Each leg of a plate gripper needs a piece on its inner face that keeps the plate centred between the legs. Datum: the middle of the leg's ear slot.

- Leg: 100 mm wide, ending 65 mm below the datum. Its slot is 40 mm wide and 80 mm high with 11 mm corners; an ear, 30 x 60 mm, must pass through to it and rest on its floor.
- Shut, the leg's face is 525 mm from the gripper's middle. The plate's body is 988 mm wide and 54 mm thick, and its edge runs on below the ear. Leave it 4 to 8 mm a side, so that wide castings still fit.
- Open, the leg's face is at 675 mm and the ear tips at 630 mm; they must pass freely.
- A hard stop may throw the plate against the part with 6 kN.
- 24 a year, beside a cooling pool.

Thickness is what matters here. Between the shut leg and the plate's edge there are 525 - 494 = 31 mm, so a 25 mm block leaves 6 mm. With the leg open, the same block still clears the ear tip by 20 mm.

It is sawn from S235 flat, 80 mm wide, which covers the 54 mm plate with 13 mm to spare on each side and leaves a ledge on the leg for the weld. The slot repeats the leg's 40 x 80 mm with 11 mm corners. A 3 mm chamfer on the inner face leads the ear in.

At 116 mm high, 18 mm remains below the slot. Less the chamfer, 15 x 54 mm meets the plate's edge there, so 6 kN makes about 7 MPa, too little to dent cast copper badly.

The part in CadQuery (millimetres):

```python
"""Jaw shoe."""

import cadquery as cq

JAW_STROKE = 150
ANODE_W, ANODE_PLAY = 988, 6  # the cast plate's body, and its room to each shut jaw, so that a wide plate lets the jaws reach their locks
POST_L = 180
CYLINDER_CAP_L = 32
CYLINDER_BODY = 96
ROD_OUT = 25
EYE_REACH = 32
CLEVIS_REACH = 64
ROD_NUT = 8
BARREL_X1 = EYE_REACH + CYLINDER_BODY + JAW_STROKE - CYLINDER_CAP_L
ROD_SHOULDER = BARREL_X1 + CYLINDER_CAP_L + ROD_OUT + JAW_STROKE  # with the jaw open
REAR_PIN_X = POST_L / 2 + EYE_REACH
ROD_PIN_X = REAR_PIN_X + ROD_SHOULDER + ROD_NUT + CLEVIS_REACH
LEG_X = ROD_PIN_X + 28
LEG_SLOT = (40, 80)
LEG_SLOT_R = 11
LEG_LEAD_IN = 3
SHOE, SHOE_T = (116, 80), LEG_X - JAW_STROKE - ANODE_W / 2 - ANODE_PLAY  # shut, the shoes keep the anode's body between them


def slotted(l, w, t, lead_in):
    """x runs up the leg from the slot's middle; the anode's ear passes into the slot."""
    slot = cq.Workplane("XY").rect(*LEG_SLOT[::-1]).extrude(t).edges("|Z").fillet(LEG_SLOT_R)
    return (
        cq.Workplane("XY")
        .box(l, w, t, centered=(True, True, False))
        .cut(slot)
        .faces(">Z")
        .edges("not(<X or >X or <Y or >Y)")
        .chamfer(lead_in)
    )


result = slotted(*SHOE, SHOE_T, LEG_LEAD_IN)
```
